- Bolts a 100 kg servo motor to its machine and carries the front bearing. 2,000 a year, running near 100 °C.
- Datum: mounting face and axis; depths run rearward.
- Machine side: 220 mm square face, 200 h7 pilot, four M12 screws on a 235 mm circle, on the diagonals.
- Bearing: 140 mm outside, from 7 to 40 mm deep. A ring behind it is pulled forward by four M6 screws on a 158 mm circle, put in from the front.
- Shaft: 65 mm; its circlip, 78 mm across, stands 2.5 mm before the bearing.
- Motor body begins at 32 mm: a 192 mm seat, 10 deep, sealed by a 2 mm O-ring; M10 threads at (51, 97) and its quarter turns; 6 mm dowel at (-57, 93). Its arms are 130 mm wide, its round shell 206 mm across.
- Loads: 6.0 kN radial at the bearing, 2,150 N axial, 221 N m.
- No screw head may stand above the mounting face.

The bearing seat decides the material. In aluminium a 140 mm bore would open by about 0.13 mm against the steel ring over 80 degrees; grey iron grows nearly with it. Iron also sand casts well at this size, and both sides are turned afterwards.

The plate is 18 mm thick. Behind it a neck follows the motor's arms, so each corner is open for an M12 screw and its key; a 2 mm spot face leaves 16 mm under the head. The M10 heads sit in counterbores 13.5 mm deep, enough for a 10 mm head and a 2.5 mm spring washer. The M6 heads are sunk too.

The bearing stops on a shoulder with a 124 mm opening, clear of inner ring and circlip. In front of it a wall closes down to 66 mm, half a millimetre clear of the shaft all round. The 191.9 mm spigot is 9 mm long. Its 188.8 mm groove squeezes the O-ring to 1.6 mm.

The model, in CadQuery:

```python
"""Front flange. The mounting face is z = 0 and Z points forward, so depths are negative; X and Y are as seen from the front."""

import math
import cadquery as cq

HALF = 110  # half the frame size
ARM = 65  # half the width of an arm
SHELL_R = 103
CORNER_FILLET = 4
DRAFT = 1  # degrees, outside faces of the castings
CLEAR = {2: 2.2, 2.5: 2.9, 3: 3.4, 4: 4.5, 5: 5.5, 6: 6.6, 8: 9, 10: 11}  # ISO 273
FLANGE_L = 32
PLATE_T = 18
FLANGE_CORNER_D, FLANGE_ROUND = 270, 20
PILOT_D, PILOT_H = 199.98, 4  # 200 h7
RELIEF_D, RELIEF_H = 184, 2
SHAFT_HOLE_D = 66
MOUNT_CIRCLE, MOUNT_D, MOUNT_SPOT_D, SPOT_DEPTH = 235, 13.5, 24, 2  # for four M12 screws
FRAME_SCREW = (51, 97)  # in the top arm; the other three follow by quarter turns
FRAME_BORE_D = 18
FRAME_BORE_DEPTH = 13.5
DOWEL_AT = (-57, 93)
DOWEL_HOLE_D = 6.2
DOWEL_HOLE_DEPTH = 8
SPIGOT_D = 191.9
FRONT_SPIGOT_L = 9
SEAL_GROOVE_D = 188.8
SEAL_GROOVE_W = 2.5
SEAL_LAND = 2.5
SEAT_D = 192
FRONT_BEARING = (65, 140, 33, 88, 120)  # 6313-2RS C3
X_FRONT_BEARING = -40  # the shaft's shoulder
H6 = 0.012  # middle of the bearing bores' tolerance
FRONT_RELIEF_D, FRONT_RELIEF_L = 124, 4
RETAINER_D = 172
RETAINER_CIRCLE = 158
RETAINER_BORE_D = 11
X_RETAINER_SEAT = -8.3


def polar(r, angle):
    return (r * math.cos(math.radians(angle)), r * math.sin(math.radians(angle)))


def circle_of(diameter, count, first=0):
    return [polar(diameter / 2, first + 360 * k / count) for k in range(count)]


def pinwheel(x, y):
    return [(x, y), (-y, x), (-x, -y), (y, -x)]


def chamfered(profile):
    """A turned contour of (radius, z) corners; a third number is that corner's chamfer."""
    points = []
    for k, corner in enumerate(profile):
        if len(corner) == 2:
            points.append(corner)
            continue
        for other in (profile[k - 1], profile[(k + 1) % len(profile)]):
            share = corner[2] / math.dist(corner[:2], other[:2])
            points.append(tuple(corner[i] + (other[i] - corner[i]) * share for i in (0, 1)))
    return points


def turned(profile):
    return cq.Workplane("XZ").polyline(chamfered(profile)).close().revolve(360, (0, 0, 0), (0, 1, 0))


def drilled(diameter, depth):
    """A blind hole down from z = 0, with the drill's point."""
    return turned([(0, 0), (diameter / 2, 0), (diameter / 2, -depth), (0, -depth - 0.3 * diameter)])


def flange_body():
    """The cast outside: the plate and its neck."""
    outline = (
        cq.Sketch()
        .rect(2 * HALF, 2 * HALF)
        .circle(FLANGE_CORNER_D / 2, mode="i")
        .vertices()
        .fillet(FLANGE_ROUND)
    )
    body = cq.Workplane("XY").placeSketch(outline).extrude(-FLANGE_L, taper=DRAFT)

    # room for a mounting screw and its key
    middle = ARM + 0.3 + HALF / 2
    corner = (
        cq.Sketch()
        .push([(middle, middle)])
        .rect(HALF, HALF)
        .reset()
        .circle(SHELL_R + 0.3, mode="s")
        .vertices(cq.selectors.BoxSelector((0, 0, -1), (HALF, HALF, 1)))
        .fillet(CORNER_FILLET + 1)
    )
    recess = (
        cq.Workplane("XY", origin=(0, 0, -PLATE_T))
        .placeSketch(corner)
        .extrude(-PLATE_T - 2, taper=-1.5 * DRAFT)
        .faces(">Z")
        .edges("not(>X or >Y)")
        .fillet(CORNER_FILLET)
    )
    for k in range(4):
        body = body.cut(recess.rotate((0, 0, 0), (0, 0, 1), 90 * k))
    return body


X_FRONT_SPIGOT = -FLANGE_L - FRONT_SPIGOT_L
X_BEARING_STOP = X_FRONT_BEARING + FRONT_BEARING[2]
FLANGE_PILOT = [(RELIEF_D / 2, PILOT_H), (PILOT_D / 2, PILOT_H, 0.8), (PILOT_D / 2, 0)]
FLANGE_SPIGOT = [(SPIGOT_D / 2, X_FRONT_SPIGOT, 1), (SPIGOT_D / 2, -FLANGE_L)]
FLANGE_POCKET = [
    (RETAINER_D / 2, X_FRONT_SPIGOT),
    ((FRONT_BEARING[1] + H6) / 2, X_FRONT_SPIGOT, 0.5),
    ((FRONT_BEARING[1] + H6) / 2, X_BEARING_STOP),
    (FRONT_RELIEF_D / 2, X_BEARING_STOP),
    (FRONT_RELIEF_D / 2, X_BEARING_STOP + FRONT_RELIEF_L),
    (SHAFT_HOLE_D / 2, X_BEARING_STOP + FRONT_RELIEF_L, 0.5),
    (SHAFT_HOLE_D / 2, PILOT_H),
]
MOUNT_HOLES = circle_of(MOUNT_CIRCLE, 4, 45)
RETAINER_SCREWS = circle_of(RETAINER_CIRCLE, 4)

seal_groove = (
    cq.Workplane("XY", origin=(0, 0, -FLANGE_L - SEAL_LAND))
    .circle((SEAT_D + 1) / 2)
    .circle(SEAL_GROOVE_D / 2)
    .extrude(-SEAL_GROOVE_W)
)
mount_spots = (
    cq.Workplane("XY", origin=(0, 0, SPOT_DEPTH - PLATE_T))
    .pushPoints(MOUNT_HOLES)
    .circle(MOUNT_SPOT_D / 2)
    .extrude(-PLATE_T)
)
dowel_hole = (
    drilled(DOWEL_HOLE_D, DOWEL_HOLE_DEPTH)
    .rotate((0, 0, 0), (1, 0, 0), 180)
    .translate((*DOWEL_AT, -FLANGE_L))
)
relief_floor = PILOT_H - RELIEF_H

result = (
    flange_body()
    .union(turned([(0, 0), (0, relief_floor), (RELIEF_D / 2, relief_floor), *FLANGE_PILOT]))
    .union(turned([(0, -FLANGE_L), (0, X_FRONT_SPIGOT), *FLANGE_SPIGOT]))
    .cut(turned([(0, X_FRONT_SPIGOT - 1), *FLANGE_POCKET, (0, PILOT_H)]))
    .cut(seal_groove)
    .copyWorkplane(cq.Workplane("XY"))
    .pushPoints(MOUNT_HOLES)
    .hole(MOUNT_D)
    .cut(mount_spots)
    .copyWorkplane(cq.Workplane("XY"))
    .pushPoints(pinwheel(*FRAME_SCREW))
    .cboreHole(CLEAR[10], FRAME_BORE_D, FRAME_BORE_DEPTH)
    .copyWorkplane(cq.Workplane("XY", origin=(0, 0, relief_floor)))
    .pushPoints(RETAINER_SCREWS)
    .cboreHole(CLEAR[6], RETAINER_BORE_D, relief_floor - X_RETAINER_SEAT)
    .cut(dowel_hole)
)
```
